This is one half of a ring clamp that wedges two vacuum flanges together. Measure x from the split plane and y along it, both from the pipe axis. The flange rims are 55 mm across, with 15 degree backs about 9.8 mm apart, and need 59 mm free; the tube is 44.5 mm. The other half ends 1.25 mm beyond the split plane.

At x 4.5, y −34, a 3 mm pin, 14 mm long, carries a link 4 mm thick and 6.5 mm wide. A 5 mm bolt pivots at x −5, y 34, swings in from outside and closes leaning 3 degrees inward. Its 9.5 mm washer, under a 10.5 mm nut, presses 16.5 mm from that pivot and must not slip outward. The bolt must also catch while the ends gape 18 mm.

Bolt and link each pull 2 kN. Stay within 42 mm radius and 18 mm thickness. Bakes reach 150 °C; 1,500 are needed yearly.

Wedge, hinge and nut seat all have to fit in one slim section, so I turn a 75 x 16 mm ring and part it. At 2 kN I estimate 235 MPa in the groove's root, to be tested. 7075-T6 yields at about 500 cold, but long bakes at 150 °C soften it to about 190, so in that alloy the root would give. Before any are made, the material must change to 2024-T851, which still yields at about 340 after long bakes at that heat.

The groove is 9.8 mm wide at diameter 55 and its root is at 59. Near the ends an eccentric groove eases each flank by 0.7 mm, which keeps the wedge load off the forks. The forks are slots 4.4 mm wide for the link and 5.3 mm for the bolt; the link's fork keeps 0.9 mm of floor over the groove. A notch through the bolt fork's floor lets the bolt in while the ends gape.

The seat is 9.8 mm across and sunk 2 mm below a 10.8 mm pocket. At its floor the open side is 8.4 mm wide, so the washer can't slip out. About 30 mm² of seat remains beside the slot, which gives 67 MPa. The pin hole is reamed to 2.98 mm for a press fit that holds when hot.

The part in OpenSCAD (millimetres):

```openscad
// Latch half.

$fn = 96;
TURNED_FN = 240;
ROUND_FN = 48;
EPS = 0.01;

FLANGE_D = 55;
GROOVE_W = 9.8;  // at FLANGE_D
FLANK_ANGLE = 15;  // turned to Ra 0.8
ROOT_D = 59;  // clears an outer centring or over-pressure ring
ROOT_R = 1.5;
BORE_D = 48.5;  // clears a tube of 44.5
LEAD_IN_Y = 7.5;  // off the ring's axis
LEAD_IN_D = 43.8;  // at its root
LEAD_IN_W = 10.2;  // at its root
RING_D = 75;
RING_T = 16;
FACE_D = 61.5;
BEVEL_ANGLE = 18;
RIM_R = 0.4;
LIP_CHAMFER = 0.3;
SPLIT = 2.5;  // at both ends, when the halves are concentric
RELIEF = 2;  // outer corners of the ends, which roll past each other
PIN_HOLE_D = 2.98;  // reamed; still tight at 150 C
HINGE_PIN_X = 4.5;
BOLT_PIN_X = 5;
PIN_Y = 34;
SPOT_D = 3.5;
SPOT_DEPTH = 1.5;
HINGE_FORK_W = 4.4;
HINGE_FORK_L = 24;
BOLT_FORK_W = 5.3;
BOLT_FORK_L = 24;
BOLT_FORK_X = 2.5;  // its middle lies toward the seat
FORK_FLOOR = 30.4;
NOTCH_L = 7;  // through the latch fork's floor: the bolt reaches its seat while the halves still gape
SEAT_L = 16.5;  // from the bolt pin, halves concentric
SEAT_D = 9.8;  // its open side is narrower than the washer and keeps it
SEAT_DEPTH = 2;
SEAT_R = 0.2;
POCKET_D = 10.8;  // clears the nut's barrel
LEAN = 3;  // the closed bolt leans toward the ring
FLANK_SLOPE = tan(FLANK_ANGLE);
ROOT_W = GROOVE_W - (ROOT_D - FLANGE_D) * FLANK_SLOPE;
RIM_W = RING_T - (RING_D - FACE_D) * tan(BEVEL_ANGLE);
MID_Z = RING_T / 2;
HINGE_FORK = [-1, 0, HINGE_FORK_W, HINGE_FORK_L];
BOLT_FORK = [1, BOLT_FORK_X, BOLT_FORK_W, BOLT_FORK_L];
LATCH_PIN = [HINGE_PIN_X, -PIN_Y, MID_Z];


// The two round corners of a rim or root of width w, between sides that slope by angle.
module round_corners(d, w, r, angle) {
    for (end = [-1, 1])
        translate([d / 2 - r, end * (w / 2 - r * tan(45 - angle / 2))])
            circle(r, $fn = ROUND_FN);
}

// The room that a turned groove takes: two flanks and a root with round corners.
module groove_section(root_d, root_w) {
    middle = (root_w + root_d * FLANK_SLOPE) / 2;
    hull() {
        polygon([[0, -middle], [root_d / 4, 0], [0, middle]]);
        round_corners(root_d, root_w, ROOT_R, FLANK_ANGLE);
    }
}

module ring_section() {
    difference() {
        hull() {
            polygon([
                [BORE_D / 2, -MID_Z + LIP_CHAMFER],
                [BORE_D / 2 + LIP_CHAMFER, -MID_Z],
                [FACE_D / 2, -MID_Z],
                [FACE_D / 2, MID_Z],
                [BORE_D / 2 + LIP_CHAMFER, MID_Z],
                [BORE_D / 2, MID_Z - LIP_CHAMFER]
            ]);
            round_corners(RING_D, RIM_W, RIM_R, BEVEL_ANGLE);
        }
        groove_section(ROOT_D, ROOT_W);
    }
}

// Turns a section through the half circle on +x.
module half_turn() {
    rotate([0, 0, -90])
        rotate_extrude(angle = 180, $fn = TURNED_FN)
            children();
}

module slot(length, width) {
    hull()
        for (end = [-1, 1])
            translate([end * (length - width) / 2, 0])
                circle(d = width);
}

module pin_hole() {
    translate([0, 0, -RING_T - EPS])
        cylinder(d = PIN_HOLE_D, h = RING_T + 2 * EPS);
    translate([0, 0, -SPOT_DEPTH])
        cylinder(d = SPOT_D, h = SPOT_DEPTH + EPS);
}

// One side of the turned ring, eased and forked at both ends and reamed for its pin.
module half_ring() {
    difference() {
        half_turn() ring_section();
        for (y = [-LEAD_IN_Y, LEAD_IN_Y])
            translate([0, y, 0])
                half_turn() groove_section(LEAD_IN_D, LEAD_IN_W);
        translate([-RING_D, -RING_D, -RING_T])
            cube([RING_D + SPLIT / 2, 2 * RING_D, 2 * RING_T]);
        for (y = [-RING_D / 2, RING_D / 2])
            translate([SPLIT / 2, y, 0])
                rotate([0, 0, 45])
                    cube([RELIEF * sqrt(2), RELIEF * sqrt(2), RING_T], center = true);
        for (fork = [HINGE_FORK, BOLT_FORK])
            translate([fork[1], fork[0] * FORK_FLOOR, 0])
                rotate([-fork[0] * 90, 0, 0])
                    linear_extrude(RING_D / 2 - FORK_FLOOR + EPS)
                        slot(fork[3], fork[2]);
        translate(LATCH_PIN) pin_hole();
    }
}

// A round pocket with a filleted floor at z = 0.
module pocket(d) {
    rotate_extrude()
        hull() {
            square([d / 2 - SEAT_R, RING_D / 2]);
            translate([0, SEAT_R])
                square([d / 2, RING_D / 2 - SEAT_R]);
            translate([d / 2 - SEAT_R, SEAT_R])
                circle(SEAT_R, $fn = 32);
        }
}


difference() {
    half_ring();
    translate([NOTCH_L / 2, FORK_FLOOR + EPS, 0])
        rotate([90, 0, 0])
            linear_extrude(FORK_FLOOR - FLANGE_D / 2 + EPS)
                slot(NOTCH_L + SPLIT, BOLT_FORK_W);
    translate([-BOLT_PIN_X, PIN_Y, 0])
        rotate([0, 0, -LEAN])
            rotate([0, 90, 0])
                for (step = [[POCKET_D, SEAT_DEPTH], [SEAT_D, 0]])
                    translate([0, 0, SEAT_L + step[1]])
                        pocket(step[0]);
}
```
